The lamp tower of a disinfection robot needs a spine between its bottom and top plates. The plates' inner faces are 1,256 mm apart, and that distance sets how well the lamps fit their holders; 1 mm of error is allowed.

Each plate is screwed to an aluminium plug, which has an 8 mm flange of 99 mm diameter and a spigot of 95.7 mm, 24 mm long. Each spigot has five M5 threads round it, 12 mm from the flange. Five lamp ballasts hang on the spine, 72 degrees apart, each 18 degrees round from one of the plugs' threads. Each has two screws 268 mm apart, the lower one 125 mm above the lower flange. Cables for the head run up the middle.

The top must take 100 N sideways. Forty a year.

Cables inside, ballasts outside and round plugs at both ends all point to a plain tube. Stock 6063-T6 of 100 by 2 mm has a 96 mm bore, which slips over the spigots with 0.3 mm of play for adhesive. That holds for the nominal bore only: extruded tube of this size can be half a millimetre out. So the bore of each delivery must be measured before the plugs are turned, and the spigots made 0.3 mm smaller. The model still has only the nominal 96 mm bore.

The push gives 100 N × 1.26 m = 126 N m at the foot. Across the ring of screw holes that is about 9 MPa, and the top moves about 1.3 mm. A thicker wall would only add weight.

The length is 1,256 less two flanges: 1,240 mm, sawn against a stop. It is the only size of the tube that affects the distance between the plates.

Each end has five 5.5 mm holes 12 mm in, so that screws back up the adhesive. The ballasts get ten 2.8 mm pilot holes for tapping screws, in one wall only. The screws are 9.5 mm long and pass 1 mm of ballast foot and 2 mm of wall, so their points stand 6.5 mm inside the tube, where they can cut the head's cables. So I run these in a 40 mm plastic conduit as long as the tube, put in before the top plate goes on. The plugs' 50 mm bores keep it 16 mm or more from the points, and it can't drop out, as the plates' cable holes are only 36 mm wide. I drill everything in one jig, because the angle between the two end rings decides whether upper and lower lamp holders line up.

CAD program (build123d, mm):

```python
"""Core. The tower's spine, which carries the ballasts. All its holes are drilled in one jig, which keeps both plates in line."""

import math
from build123d import *

DECK_TOP = 367
CLEAR = {3: 3.4, 4: 4.5, 5: 5.5, 6: 6.6, 8: 9}
TAPPING_PILOT = 2.8  # for 3.5 mm tapping screws in 2 mm sheet
LAMPS = 10
LAMP_L = 1199
LAMP_STEP = 360 / LAMPS
LAMP_ANGLES = [k * LAMP_STEP for k in range(LAMPS)]
RIDGE_ANGLES = [a + LAMP_STEP / 2 for a in LAMP_ANGLES]
HOLDER_H = 28
TOWER_T = 6
SPRUNG_H = 29
TOWER_Z, TOWER_H = DECK_TOP + TOWER_T, HOLDER_H + LAMP_L + SPRUNG_H
CORE_D = 100
CORE_WALL = 2
PLUG_FLANGE_T = 8
CORE_SCREW_Z = 20
CORE_Z, CORE_L = TOWER_Z + PLUG_FLANGE_T, TOWER_H - 2 * PLUG_FLANGE_T
BALLAST_Z = 640
BALLAST_HOLES = 268
BALLAST_ANGLES = RIDGE_ANGLES[::2]
UP = (Align.CENTER, Align.CENTER, Align.MIN)
DOWN = (Align.CENTER, Align.CENTER, Align.MAX)
SIDES = (1, -1)


def polar(radius, angle):
    """A point round the tower; angle 0 is straight ahead."""
    return radius * math.sin(math.radians(angle)), -radius * math.cos(math.radians(angle))


def facing(at, way):
    """A place whose z points along way."""
    return Plane(origin=tuple(at), z_dir=tuple(way)).location


def blind(places, diameter, depth):
    with Locations(*places):
        Cylinder(diameter / 2, depth, align=DOWN, mode=Mode.SUBTRACT)


CORE_SCREW_ANGLES = LAMP_ANGLES[1::2]


def sleeve(bore, outside, length):
    with BuildPart() as piece:
        Cylinder(outside / 2, length, align=UP)
        Hole(bore / 2)
    return piece.part


def round_tower(radius, angles, z):
    """Places on a circle whose z points outward."""
    return [facing((*polar(radius, a), z), (*polar(1, a), 0)) for a in angles]


# The ballasts' screws reach 6.5 mm into the bore, so the head's cables run in a 40 mm conduit
BALLAST_SCREW_ZS = [BALLAST_Z + s * BALLAST_HOLES / 2 for s in SIDES]
CORE_MOUTHS = [at for z in BALLAST_SCREW_ZS for at in round_tower(CORE_D / 2, BALLAST_ANGLES, z - CORE_Z)]
CORE_END_MOUTHS = [at for z in (CORE_SCREW_Z - PLUG_FLANGE_T, CORE_L + PLUG_FLANGE_T - CORE_SCREW_Z) for at in round_tower(CORE_D / 2, CORE_SCREW_ANGLES, z)]

with BuildPart() as core:
    add(sleeve(CORE_D - 2 * CORE_WALL, CORE_D, CORE_L))
    blind(CORE_MOUTHS, TAPPING_PILOT, 2 * CORE_WALL)
    blind(CORE_END_MOUTHS, CLEAR[5], 2 * CORE_WALL)

result = core.part
```
